- Job: collect current from the four driving wheels on one side of a model locomotive and pass it to a soldered lead. The same piece should serve both sides.
- Datum: middle of the wheelbase x = 0, engine middle y = 0, rail top z = 0; mm.
- Mounting: underside of a plastic plate at z 1.8, whose edge is at y 3; studs of 0.7 diameter at x -15.8, 0 and 15.8, y 2.55. A keel fills the space inside y 1.75; a screw boss of 4.2 diameter, centred on it at x 11.5, reaches out to y 2.1.
- Wheels: axles at x ±5.1 and ±15.3, z 4. The tyres' flat backs are at y 3.75, between radii 3.4 and 4.5. Hubs of 2.5 diameter reach in to y 3.15.
- Each wheelset floats 0.15 to either side; contact must hold throughout, at about 0.05 N per wheel so as not to brake it.
- The plate goes on from below with the wheels already in place.
- Current: 0.1 A. Quantity: 20,000 a year.

Contact has to survive 0.15 mm of float each way, so each finger is set to bend 0.3 mm at rest. That leaves 0.15 mm of bend at one extreme and 0.45 mm at the other.

The strip is stamped from 0.12 mm phosphor bronze, which springs, conducts and solders. A finger 0.45 mm high and 5.15 mm long to its contact has a stiffness of about 0.16 N/mm, so it presses with 0.05 N. At 0.45 mm the stress is about 340 MPa, which spring-temper bronze carries.

The fingers fold up at the strip's edge and run at 5.5 degrees toward the wheels. Their arms stay low, to pass under the hubs. Beyond the hub each widens into a paddle with a dimple, which touches the tyre about 3.9 mm from the axle. A 45 degree ramp on top leads the paddle in behind the flange as the plate goes on.

Turned end for end, the strip fits the other side.

CAD program (FreeCAD, mm):

```python
"""Pickup, as it lies on the +y side. The origin is the middle of the strip's upper face, at x 0, y 2.55, z 1.8 from the brief's datum; the axes run the same way."""

import math
import FreeCAD as App
import Part
from FreeCAD import Vector

AXLE_PITCH = 10.2
AXLES = [k * AXLE_PITCH for k in range(4)]
MID_X = 1.5 * AXLE_PITCH
PICKUP_T = 0.12
PICKUP_Y = 2.55
PICKUP_W = 0.7
PICKUP_L = 39
STUD_HOLE = 0.8
FINGER_Y, FINGER_L, FINGER_H, FINGER_SKEW, FINGER_R, FINGER_ROOT, FINGER_TOP = 3.05, 6.1, 0.45, 5.5, 0.25, -2, 0.75
PADDLE_W, PADDLE_TOP, RAMP_ANGLE, RAMP_L, DIMPLE_D, DIMPLE_H = 0.9, 1.15, 45, 0.25, 0.3, 0.1
STUDS = (-15.8, 0, 15.8)


def flange(radius, t, angle, leg, width):
    """A bend and its leg: the strip arrives along y with its inner face on z = 0, turns toward +z, and is `width` wide along x."""
    def at(r, turn, along=0):
        a = math.radians(turn)
        return Vector(0, r * math.sin(a) + along * math.cos(a), radius - r * math.cos(a) + along * math.sin(a))

    outer = radius + t
    start, end = Vector(0, 0, 0), Vector(0, 0, -t)
    tip = [at(radius, angle)]
    if leg:
        tip += [at(radius, angle, leg), at(outer, angle, leg)]
    tip.append(at(outer, angle))
    section = Part.Wire(
        [Part.Arc(start, at(radius, angle / 2), tip[0]).toShape()]
        + Part.makePolygon(tip).Edges
        + [Part.Arc(tip[-1], at(outer, angle / 2), end).toShape(), Part.LineSegment(end, start).toShape()]
    )
    return Part.Face(section).extrude(Vector(width, 0, 0))


def finger_outline():
    """Arm and paddle, from where the root's bend ends."""
    low, x = FINGER_TOP - FINGER_H, FINGER_L - PADDLE_W
    return [
        (-0.5, FINGER_R), (0.5, FINGER_R), (0.5, low), (FINGER_L, low),
        (FINGER_L, PADDLE_TOP), (x, PADDLE_TOP), (x, FINGER_TOP), (-0.5, FINGER_TOP),
    ]


def dimple(y):
    """The dimple's cone, rising outward from y."""
    at = Vector(FINGER_L - PADDLE_W / 2, y, (FINGER_TOP - FINGER_H + PADDLE_TOP) / 2)
    return Part.makeCone(DIMPLE_D / 2 + DIMPLE_H, DIMPLE_D / 2, DIMPLE_H, at, Vector(0, 1, 0))


# the ramp leads it in behind the flange; the dimple is drawn 0.3 into the tyre's back, and presses with 0.05 N
root = Part.makeBox(1, 0.6, PICKUP_T, Vector(-0.5, -0.6, -PICKUP_T)).fuse(
    flange(FINGER_R, PICKUP_T, 90, 0, 1).translated(Vector(-0.5, 0, 0))
)
ramp = (
    flange(FINGER_R, PICKUP_T, RAMP_ANGLE, RAMP_L, PADDLE_W)
    .rotated(Vector(0, 0, 0), Vector(1, 0, 0), 90)
    .translated(Vector(FINGER_L - PADDLE_W, FINGER_R, PADDLE_TOP))
)
outline = [Vector(x, FINGER_R, z) for x, z in finger_outline()]
finger = (
    Part.Face(Part.makePolygon(outline + outline[:1]))
    .extrude(Vector(0, PICKUP_T, 0))
    .multiFuse([root, ramp, dimple(FINGER_R + PICKUP_T)])
    .cut(dimple(FINGER_R))
    .removeSplitter()
)

pickup = Part.makeBox(PICKUP_L, PICKUP_W, PICKUP_T, Vector(-PICKUP_L / 2, -PICKUP_W / 2, -PICKUP_T))
pickup = pickup.multiFuse(
    [Part.makeCylinder((STUD_HOLE + 0.55) / 2, PICKUP_T, Vector(x, 0, -PICKUP_T)) for x in STUDS]
)
for x in STUDS:
    pickup = pickup.cut(Part.makeCylinder(STUD_HOLE / 2, 2, Vector(x, 0, -1)))
# Where each finger leaves the flat of the strip: x along the finger, y outward.
for x in AXLES:
    pickup = pickup.fuse(
        finger.rotated(Vector(0, 0, 0), Vector(0, 0, 1), FINGER_SKEW)
        .translated(Vector(x - MID_X + FINGER_ROOT, FINGER_Y - PICKUP_Y, 0))
    )

result = pickup.removeSplitter()
Part.show(result)
```
